When a rack drawer is pushed home, a sprung 5 mm lock shaft on each side must ride in over this piece and drop into it. Take the inner face of the side frame's web as zero, inward positive, and the rack's front face for depth. The shaft's tip rests at 3.85 mm and retracts to 9.85 mm; its axis is 10.2 mm back and 31 mm above the underside on both sides of the 43 mm high unit. A slide member passes at 8.9 mm, and the fixed rail starts 23.5 mm back. The drawer's front stops 4 mm ahead of the rack's face. The frame offers two M3 screw places at mid-height, 9.5 and 17 mm back. Pulling the locked unit from its rack loads each strike with up to 70 N forward. Yearly need: 4,000, left and right together.

The working face has to lie between the slide and the shaft's resting tip. I put it 8 mm from the web: 0.9 mm clear of the slide, 4.15 mm of shaft engaged, and 1.85 mm free when the shaft is drawn back.

It is 1.2 mm galvanised steel, laser-cut and tumbled, with one bend. The front 8.7 mm slopes outward at 30 degrees and starts about 0.9 mm outside the shaft's tip, so the tip always lands on the slope and is pushed in.

The lock hole is 6.8 mm for a 5 mm shaft, which leaves room for the shaft to drop in as the drawer arrives. It sits 0.4 mm further back than the shaft's axis, so that the locked drawer has less play forward. There are two such holes, 31 and 12 mm up, so the same piece turned over serves the other side. Two 4.2 mm holes take clinched standoffs that bridge the 8 mm to the frame.

CAD program (OpenSCAD, mm):

```openscad
// Strike, as it sits on the right-hand side.
//
// X runs outward from the unit's centre line, and the inner face of the frame's web is at WEB_X (213.85).
// Y runs back from the rack's front face, and Z up from the unit's underside.

$fn = 96;
eps = 0.01;

T_ARM = 3;
T_LID = 1.2;
CLINCH_D = 4.2;
LCD_W = 358.5;
SPACER = 9;
PAD_T = 1.25;
WASHER_T = 0.8;
CHEEK_POST_L = 10;
LID_PLAY = 0.25;
SLIDE_T = 12.7;
BUSH_L = 6;
SLIDE_GIVE = 0.5;
ARM_OUT = LCD_W / 2 + SPACER + PAD_T - LID_PLAY;
BRACKET_X = ARM_OUT - T_ARM - 2 * WASHER_T;
SLIDE_X = BRACKET_X + CHEEK_POST_L;
WEB_X = SLIDE_X + SLIDE_T + BUSH_L + SLIDE_GIVE;
H = 43;
MID = H / 2;
STRIKE_X = WEB_X - 8;
STRIKE_POSTS_Y = [9.5, 17];
RAMP_Y = [-3.5, 5.2];
RAMP = 30;
SLIDE_Y = 23.5;
SPLIT_Z = 31;
BOLT_D = 5;
BOLT_Y = 10.2;

front = RAMP_Y[0];
knee = RAMP_Y[1];
top = SLIDE_Y - 0.5;
tip_x = STRIKE_X + (knee - front) * tan(RAMP);

// Both faces of the bend curve about this centre.
bend = [STRIKE_X + 2 * T_LID, knee + 2 * T_LID * tan(RAMP / 2)];
bend_steps = ceil($fn * RAMP / 360);

// Points of the bend at radius r, from angle a to angle b.
function bend_arc(r, a, b) = [
    for (i = [0:bend_steps])
        let (t = a + (b - a) * i / bend_steps)
        bend + r * [cos(t), sin(t)]
];

// Cutters through the strike's flat, at [y, z] points.
module holes(points, d, depth = 2.1) {
    for (p = points)
        translate([STRIKE_X - eps, p[0], p[1]])
            rotate([0, 90, 0])
                cylinder(d = d, h = depth + eps);
}

module profile() {
    polygon(concat(
        [[STRIKE_X, top]],
        bend_arc(2 * T_LID, 180, 180 + RAMP),
        [
            [tip_x, front],
            [tip_x + T_LID * cos(RAMP), front + T_LID * sin(RAMP)]
        ],
        bend_arc(T_LID, 180 + RAMP, 180),
        [[STRIKE_X + T_LID, top]]
    ));
}

module strike() {
    difference() {
        translate([0, 0, 4.5])
            linear_extrude(height = H - 9)
                profile();
        holes([for (z = [SPLIT_Z, H - SPLIT_Z]) [BOLT_Y + 0.4, z]], BOLT_D + 1.8);
        holes([for (y = STRIKE_POSTS_Y) [y, MID]], CLINCH_D);
    }
}

strike();
```
